Riders climb onto this mower over the front corner of its cutting deck, a painted steel sheet that is often wet and covered in clippings. They need a sure foothold there.

- Size: one shoe, set across the pad. The clear flat area is 170 × 240 mm.
- Deck: 4 mm steel with a single 9 mm hole in the middle of that area, for an M8 bolt with a 16 mm washer. The underside is open to the blades, so more holes are unwelcome.
- Load: a person of 120 kg, stepping and twisting.
- Water and grass must not stay on the tread.
- Sun, rain, frost, hosing down.
- Replaceable in the field with hand tools.
- 40 a year.

Grip on wet paint comes from rubber, and EPDM stands sun, frost and water. The pad is a flat sheet 8 mm thick, 104 × 176 mm with 8 mm corners, which takes the ball of a shoe and fits the clear area with room round it.

Twenty-four holes of 15 mm go right through, in staggered rows. Their edges bite into the sole, and water and clippings leave the tread for the holes, to be hosed out. But the deck closes the holes below. With no drain they hold 34 ml together, which 2 mm of rain fills, and then water or ice stands level with the tread. So grooves 5 mm wide and 3 mm deep run across the underside, along each row of holes and out to both long edges; in the middle row they stop at the holes beside the bolt. At least 8.5 mm of rubber remains between holes and at the rim, still 5 mm thick over the grooves, so the webs don't tear under a twisting foot. The place in the middle of the pattern is left for the 9 mm bolt hole, with solid rubber under the whole washer.

Apart from the grooves, the pad is one outline through one thickness, so a steel-rule die cuts pad and holes in a stroke. Such a die is cheap enough for 40 a year. The grooves are cut afterwards, with a hot tyre groover.

With a single bolt only friction keeps the pad from turning. I accept that to spare the deck a second hole.

CAD program (build123d, mm):

```python
"""Step pad."""

import math
from build123d import *

CLEAR = {3: 3.4, 4: 4.5, 5: 5.5, 6: 6.6, 8: 9, 10: 11, 12: 13, 16: 17}
STEP_PAD_SIZE = (104, 176)
STEP_PAD_T = 8
STEP_PAD_GROOVE = (5, 3)  # width and depth of the drains under the rows of holes


def rounded_wire(points, radii, closed):
    """Straight runs between the points, with an arc at each point that has a radius."""
    points, edges, ends = [Vector(p) for p in points], [], []
    for k, (p, r) in enumerate(zip(points, radii)):
        if r:
            a, b = (points[k - 1] - p).normalized(), (points[(k + 1) % len(points)] - p).normalized()
            half = math.acos(a.dot(b)) / 2
            ends.append((p + a * (r / math.tan(half)), p + (a + b).normalized() * (r / math.sin(half) - r), p + b * (r / math.tan(half))))
        else:
            ends.append((p,))
    for k, end in enumerate(ends):
        if len(end) == 3:
            edges.append(Edge.make_three_point_arc(*end))
        following = ends[(k + 1) % len(ends)][0]
        if (closed or k < len(ends) - 1) and (following - end[-1]).length > 1e-6:
            edges.append(Edge.make_line(end[-1], following))
    return Wire(edges)


def outline(points, plane=Plane.XY):
    """A face on the plane through corners (x, y) or (x, y, radius)."""
    if sum(a[0] * b[1] - a[1] * b[0] for a, b in zip(points, [*points[1:], points[0]])) < 0:
        points = points[::-1]
    return plane * Face(rounded_wire([p[:2] for p in points], [p[2] if len(p) > 2 else 0 for p in points], True))


def holes(d, points, plane=Plane.XY, depth=None):
    """Holes into the plane of the piece in hand, right through unless a depth is given."""
    with Locations(*[plane.location * Pos(*p) for p in points]):
        Hole(d / 2, depth or 2000)


def step_pad_outline():
    return [(i * STEP_PAD_SIZE[0] / 2, j * STEP_PAD_SIZE[1] / 2, 8) for i, j in ((-1, -1), (1, -1), (1, 1), (-1, 1))]


with BuildPart() as part:
    extrude(outline(step_pad_outline()), STEP_PAD_T)
    holes(15, [(i * 24 + 12 * (j % 2), j * 23) for j in range(-3, 4) for i in range(-2, 2) if (i, j) != (0, 0) and (j % 2 or i > -2)])
    Hole(CLEAR[8] / 2)
    edge, (width, depth) = STEP_PAD_SIZE[0] / 2 + 1, STEP_PAD_GROOVE
    for j in range(-3, 4):  # out past both long edges; in the middle row they stop at the holes beside the bolt
        low, high = j * 23 - width / 2, j * 23 + width / 2
        for start, end in [(-edge, edge)] if j else [(-edge, -24), (24, edge)]:
            extrude(outline([(start, low), (end, low), (end, high), (start, high)]), depth, both=True, mode=Mode.SUBTRACT)

result = part.part
```
